- One sheet of a stator tooth in a servo motor. Twelve equal teeth form the ring, each filling 30 degrees. Datum: the motor's axis, x along the middle of the tooth; mm.
- 68 sheets fill 34 mm of each tooth and must hold together as a stack while it is wound. Six end sheets at each end, only 4.8 wide in the tooth, lock onto them and make up its length of 40.
- The teeth slide together lengthwise and must then stay together as a ring, before a housing goes round them.
- The housing's bore is 75.00, shrunk on with 0.05 of interference. The rotor is 45 across, with a gap of 0.5.
- The coil lies between x = 24.5 and 32.2 and reaches 7.8 to each side of the tooth's middle; 0.25 of film lies under it.
- Each tooth carries about 0.36 mWb over its full length of 40, at 250 Hz and up to 417 Hz.
- 40.8 million a year.

Forty million sheets a year mean a progressive die. The strip is M400-50A, 0.5 thick and insulated on both faces, to keep eddy currents down at 250 Hz.

The tooth is 6.5 wide, and 4.8 in the end sheets, so its flux density is 0.36 mWb / (6.5 x 34 + 4.8 x 6 mm²) = 1.4 T, and the rest of the slot is left to copper. Half the flux turns each way into the yoke. That is 3.9 deep at its thinnest, by the joint, against the 3.25 of half a tooth. The tip widens to 9.8 to gather flux from the rotor.

One yoke edge has a round tongue of radius 0.7, the other a groove 0.02 larger in radius. The tongue's neck is 1.15 wide and its head 1.4, so the joint slides lengthwise but can't pull apart.

Two dimples, 1.5 across and 0.25 deep, lock each sheet into the next. A 1.6 hole in the yoke guides the strip through the die. The outside is 75.05 across, for the shrink fit.

The model, in FreeCAD:

```python
"""Stator lamination."""

from math import radians, sqrt, tan
import FreeCAD as App
import Part
from FreeCAD import Vector

SLOTS = 12
STATOR_D, STATOR_BORE, SHRINK_FIT = 75, 46, 0.05  # 95 MPa in the housing's corner flutes, 145 at -20 C; when hot, resin cast round the stator keys it to ribs in the housing
SHEET = 0.5  # laminations
YOKE_X, TOOTH_W, TIP_ROOT_X, TIP_X, TIP_W = 32.5, 6.5, 24.2, 23.3, 9.8
TONGUE_AT, TONGUE_R, TONGUE_OUT, SLOT_R = 35.9, 0.7, 0.4, 0.5  # the tongue is wider than its neck, so the teeth lock into a ring
DIE_PILOT_X, DIE_PILOT_D = 35.7, 1.6
INTERLOCKS, INTERLOCK_D, INTERLOCK_H = (26.8, 30.2), 1.5, 0.25


def slope(length, degrees):
    return length * tan(radians(degrees))


def turned(degrees, x, y=0):
    return App.Rotation(Vector(0, 0, 1), degrees).multVec(Vector(x, y, 0))


def tongue(degrees, radius):
    """Start, middle and end of a tongue's arc on the tooth's edge, from the inside out."""
    neck = sqrt(radius**2 - TONGUE_OUT**2)
    return [
        turned(degrees, TONGUE_AT - neck),
        turned(degrees, TONGUE_AT, TONGUE_OUT + radius),
        turned(degrees, TONGUE_AT + neck),
    ]


slot_wall = [(TIP_X, TIP_W / 2), (TIP_ROOT_X, TOOTH_W / 2), (YOKE_X, TOOTH_W / 2)]

edge, yoke = 180 / SLOTS, slot_wall[-1][0]
outer_r, bore_r = (STATOR_D + SHRINK_FIT) / 2, STATOR_BORE / 2
half = [(sqrt(bore_r**2 - slot_wall[0][1]**2), slot_wall[0][1]), *slot_wall, (yoke, slope(yoke, edge))]
lower = [Vector(x, -y, 0) for x, y in half]
upper = [Vector(x, y, 0) for x, y in half]
notch_arc = tongue(-edge, TONGUE_R + 0.02)
tongue_arc = tongue(edge, TONGUE_R)
outer_low, outer_high = turned(-edge, outer_r), turned(edge, outer_r)

tee = Part.Wire([
    *Part.makePolygon(lower + [notch_arc[0]]).Edges,
    Part.Arc(*notch_arc).toShape(),
    Part.makeLine(notch_arc[2], outer_low),
    Part.Arc(outer_low, Vector(outer_r, 0, 0), outer_high).toShape(),
    Part.makeLine(outer_high, tongue_arc[2]),
    Part.Arc(*tongue_arc[::-1]).toShape(),
    *Part.makePolygon([tongue_arc[0]] + upper[::-1]).Edges,
    Part.Arc(upper[0], Vector(bore_r, 0, 0), lower[0]).toShape(),
])
sheet = Part.Face(tee).extrude(Vector(0, 0, SHEET))

slot_corners = [
    e for e in sheet.Edges
    if abs(e.CenterOfMass.z - SHEET / 2) < 0.01
    and e.CenterOfMass.x > TIP_X
    and abs(abs(e.CenterOfMass.y) - slot_wall[-1][1]) < 0.01
]
sheet = sheet.makeFillet(SLOT_R, slot_corners)

sheet = sheet.cut(Part.makeCylinder(DIE_PILOT_D / 2, SHEET, Vector(DIE_PILOT_X, 0, 0)))
for x in INTERLOCKS:
    sheet = sheet.fuse(Part.makeCylinder(INTERLOCK_D / 2, INTERLOCK_H, Vector(x, 0, SHEET)))
    sheet = sheet.cut(Part.makeCylinder(INTERLOCK_D / 2, INTERLOCK_H, Vector(x, 0, 0)))

result = sheet.removeSplitter()
Part.show(result)
```
